Between a pair of power transistors and their aluminium cooler, something must pass heat and block up to 400 V.
- Cooler face: 33 wide, 31.5 high, standing on the circuit board.
- Two TO-247 bodies, 15.9 wide and 21 high, with centres 8.5 either side of the middle. They cover heights of 6.3 to 27.3 above the board.
- M3 screws pass through at the same centres, height 21.15, and press the bodies on.
- Each transistor gives off 6 W; allow at most 8 K across this part.
- Neither surface is perfectly flat.
- Seven are used per unit, so 1,400,000 a year.

Mica with grease would insulate, but spreading grease 1.4 million times is slow hand work. A ceramic-filled silicone sheet is dry and yields to uneven faces under the screws. It is cut on a steel-rule die.

I take 0.3 thickness. The heat leaves a body through its bare copper back, about 13.5 x 17 less the screw hole, or 220 mm². At 1 W/mK that gives 1.4 K/W, or 8.2 K at 6 W, which is just too much. So the sheet must conduct at least 1.5 W/mK: that gives 0.9 K/W, or about 5.5 K, and leaves 2.5 K for the two contact faces.

The sheet is 34.5 x 30. It reaches 0.75 past each end of the cooler, 2.7 above the bodies, and down to the board behind the leads, which lengthens the path around its edges. Two holes of 3.1 fit closely round the screws, so little of the cooler is bared and the screws also locate the pad. The corners are rounded by 1 mm.

The part in CadQuery (millimetres):

```python
"""Thermal pad, drawn lying flat: y is the height above the circuit board, z the thickness."""

import cadquery as cq

M3 = 3
SINK_L = 33
FIN_T = 1.2
FIN_PITCH = 3.9
FIN_Z = 3
PAD_T, PAD_L, PAD_H = 0.3, SINK_L + 1.5, 30
DEVICE_PITCH = 17
DEVICE_HOLE_Z = FIN_Z + 4.5 * FIN_PITCH + FIN_T / 2  # between two fins

result = (
    cq.Workplane("XY")
    .center(0, PAD_H / 2)
    .rect(PAD_L, PAD_H)
    .extrude(PAD_T)
    .edges("|Z")
    .fillet(1)
    .cut(
        cq.Workplane("XY")
        .pushPoints([(side * DEVICE_PITCH / 2, DEVICE_HOLE_Z) for side in (-1, 1)])
        .circle(M3 / 2 + 0.05)
        .extrude(PAD_T)
    )
)
```
